Under the floor of a floating pool robot, this piece keeps six lithium-ion cells dry to IP68 and adds buoyancy with its air. With x from the centreline, y aft and z up in mm, the flat floor at z 25.2, ribbed down to z 20.7, lies between hull sides at x ±118, with holes for 2.9 screws at x ±109.5 every 50 from y −118 to 132, and at x ±24 and ±72 on y −137.5 and 151.5; nothing may pass below the ground plane z = 0.123y. The cells, 18.4 × 65, lie fore and aft at a pitch of 20, centred on y −85, z 13.9, in end holders 67.4 long overall, under a foam pad; a 76 × 32 circuit board sits at y −26, z 11 on four 2.2 screws at ±34, ±12, and a soft 2.6 mm silicone cord is the seal. The yearly need is 30,000.

Lithium cells call for a flame-retardant housing, so the pan is ABS V0, injection moulded with 2.8 mm walls.

Its bottom follows the ground plane, 0.5 mm above it. That makes the pan deep at the front, where the cells lie, and shallow aft. It covers 200 × 270 mm, much more than the pack needs, and the rest is air for buoyancy.

- **Seal:** a groove 2 mm deep squeezes the 2.6 mm cord by 23%. The flange is thickened to 4.2 mm under the groove, so 2.2 mm remains there. It reaches 14 mm out, with 20 screws outside the seal.
- **Cells:** two saddles hollowed to the cells' round carry them, ribs at both ends stop them sliding, and the foam presses them down.
- **Board:** four posts hold it at z 11.
- **Stiffness:** two long ribs at x ±68 brace the bottom beside the pack.
- **Pressure relief:** a failing cell can give off several litres of gas into about 1 litre of air, and at only 1 bar 5,400 N would pull on the screws, so a closed pan could burst. The side wall at x 100 therefore has a 12 mm hole at y −85, z 5, for a bought one-way valve that opens outward at about 0.2 bar, where the pull is 1,080 N, or 54 N a screw. Warming the air from 20 to 60 °C gives only 0.14 bar, which leaves it shut. The valve's head has 18 mm to the hull's side, and the hole needs a side core in the mould.

The part in FreeCAD (millimetres):

```python
"""Battery pan."""

import math

import FreeCAD as App
import Part
from FreeCAD import Vector

TRIM_ANGLE = 7
SIDES = (1, -1)
WALL = 2.8
DRAFT = 0.6
SMALL_CLEAR = 3.2
TINY_PILOT = 1.7
TINY_BOSS = 4.8
RIM_Z = 28
PAN_HALF, PAN_Y, PAN_WALL, PAN_TOP, PAN_FLANGE = 100, (-128, 142), 2.8, RIM_Z - WALL, 14
PAN_GROOVE = (-0.5, 2.7)
PAN_GROOVE_DEPTH = 2
PAN_SCREWS = [(s * (PAN_HALF + 9.5), y) for s in SIDES for y in range(-118, 133, 50)] + [(x, y) for x in (-72, -24, 24, 72) for y in (PAN_Y[0] - 9.5, PAN_Y[1] + 9.5)]
CELL_D, CELL_LENGTH, CELL_PITCH, CELL_Y, PAD_T = 18.4, 65, 20, -85, 3
HOLDER_END = 1.2
STRIP_WIDTH = 8
CELL_XS, CELL_Z = [(k - 2.5) * CELL_PITCH for k in range(6)], PAN_TOP - 0.7 * PAD_T - CELL_D / 2
PACK_BOARD_AT = (0, -26, 11)
PACK_HOLES = [(a * 34, b * 12) for a in SIDES for b in SIDES]
VALVE_D, VALVE_AT = 12, (-85, 5)  # hole for the pressure relief valve in the right wall: y, z


def tan(degrees):
    return math.tan(math.radians(degrees))


def keel(y, lift=0.0):
    """z of the level plane that lies so far above the keels."""
    return y * tan(TRIM_ANGLE) + lift / math.cos(math.radians(TRIM_ANGLE))


def oblong(x0, x1, y0, y1, z, radius=0.0):
    """A level rectangular wire, with rounded corners if a radius is given."""
    if not radius:
        return Part.makePolygon([Vector(x0, y0, z), Vector(x1, y0, z), Vector(x1, y1, z), Vector(x0, y1, z), Vector(x0, y0, z)])
    r = radius
    m = r * (1 - math.sqrt(0.5))
    arcs = [
        (Vector(x0, y0 + r, z), Vector(x0 + m, y0 + m, z), Vector(x0 + r, y0, z)),
        (Vector(x1 - r, y0, z), Vector(x1 - m, y0 + m, z), Vector(x1, y0 + r, z)),
        (Vector(x1, y1 - r, z), Vector(x1 - m, y1 - m, z), Vector(x1 - r, y1, z)),
        (Vector(x0 + r, y1, z), Vector(x0 + m, y1 - m, z), Vector(x0, y1 - r, z)),
    ]
    edges = []
    for arc, following in zip(arcs, arcs[1:] + arcs[:1]):
        edges.append(Part.Arc(*arc).toShape())
        edges.append(Part.LineSegment(arc[2], following[0]).toShape())
    return Part.Wire(edges)


def stack(*wires):
    """A ruled loft."""
    return Part.makeLoft(list(wires), True, True)


def rib(x0, x1, y0, y1, root, tip):
    """The outline at its tip, growing by the draft toward its root."""
    grow = abs(tip - root) * tan(DRAFT)
    return stack(oblong(x0, x1, y0, y1, tip), oblong(x0 - grow, x1 + grow, y0 - grow, y1 + grow, root))


def rod(d, root, tip, draft=0.0):
    """A round of diameter d at its tip, growing by the draft toward its root."""
    way = tip - root
    if draft:
        return Part.makeCone(d / 2 + way.Length * tan(draft), d / 2, way.Length, root, way)
    return Part.makeCylinder(d / 2, way.Length, root, way)


def pilot(d, mouth, floor):
    """A screw's or shaft's hole, d at its mouth, with a lead-in and draft."""
    way = floor - mouth
    hole = rod(d - 2 * way.Length * tan(DRAFT), mouth, floor, DRAFT)
    lead_in = rod(d - 0.1, mouth - way * (0.1 / way.Length), mouth + way * (0.4 / way.Length), 40)
    return hole.fuse(lead_in)


def above_keel(lift=0.0):
    return Part.makeBox(600, 600, 300 - lift, Vector(-300, -300, lift)).rotated(Vector(0, 0, 0), Vector(1, 0, 0), TRIM_ANGLE)


def pan_outline(z, grow=0.0):
    return oblong(-PAN_HALF - grow, PAN_HALF + grow, PAN_Y[0] - grow, PAN_Y[1] + grow, z, 10 + grow)


def pan_body(depth=0.0):
    return stack(pan_outline(PAN_TOP, -depth), pan_outline(-25, -depth - 1.5)).common(above_keel(0.5 + depth))


def make_battery_pan():
    """Screwed under the chassis's floor, which is its lid. The air in it adds buoyancy."""
    (px, py, pz), half, end = PACK_BOARD_AT, 3 * CELL_PITCH + 2, CELL_LENGTH / 2 + HOLDER_END + 0.1
    inner, outer = [stack(pan_outline(PAN_TOP, wall), pan_outline(PAN_TOP - PAN_GROOVE_DEPTH, wall)) for wall in PAN_GROOVE]

    flange = stack(pan_outline(PAN_TOP, PAN_FLANGE), pan_outline(PAN_TOP - WALL, PAN_FLANGE))
    collar = stack(pan_outline(PAN_TOP, 5), pan_outline(PAN_TOP - 4.2, 4.8))
    pan = pan_body().fuse([flange, collar]).removeSplitter()
    pan = pan.cut(pan_body(PAN_WALL)).cut(outer.cut(inner))

    cells = [rod(CELL_D, Vector(x, -130, CELL_Z), Vector(x, -40, CELL_Z)) for x in CELL_XS]
    saddles = []
    for s in SIDES:
        y = CELL_Y + s * 18
        saddles.append(rib(-half, half, y - 0.75, y + 0.75, -20, CELL_Z - 3.5).cut(cells))
    stops = []
    for s in SIDES:
        y = CELL_Y + s * (end + 0.9)
        stops.append(rib(-half, half, y - 0.75, y + 0.75, -20, CELL_Z - STRIP_WIDTH / 2 - 0.8))
    ribs = [rib(x - 0.8, x + 0.8, PAN_Y[0], 100, -20, PAN_TOP - 6) for x in (-68, 68)]
    posts = [rod(TINY_BOSS, Vector(px + x, py + y, -20), Vector(px + x, py + y, pz), DRAFT) for x, y in PACK_HOLES]
    room = pan_body(1)
    pan = pan.fuse([part.common(room) for part in saddles + stops + ribs + posts]).removeSplitter()

    pan = pan.cut([pilot(TINY_PILOT, Vector(px + x, py + y, pz), Vector(px + x, py + y, keel(py + y, 3.5))) for x, y in PACK_HOLES])
    pan = pan.cut([rod(SMALL_CLEAR, Vector(x, y, PAN_TOP - WALL), Vector(x, y, PAN_TOP)) for x, y in PAN_SCREWS])
    pan = pan.cut(rod(VALVE_D, Vector(PAN_HALF - 8, *VALVE_AT), Vector(PAN_HALF + 2, *VALVE_AT)))  # lets a failing cell's gas out
    return pan.removeSplitter()


result = make_battery_pan()
Part.show(result)
```
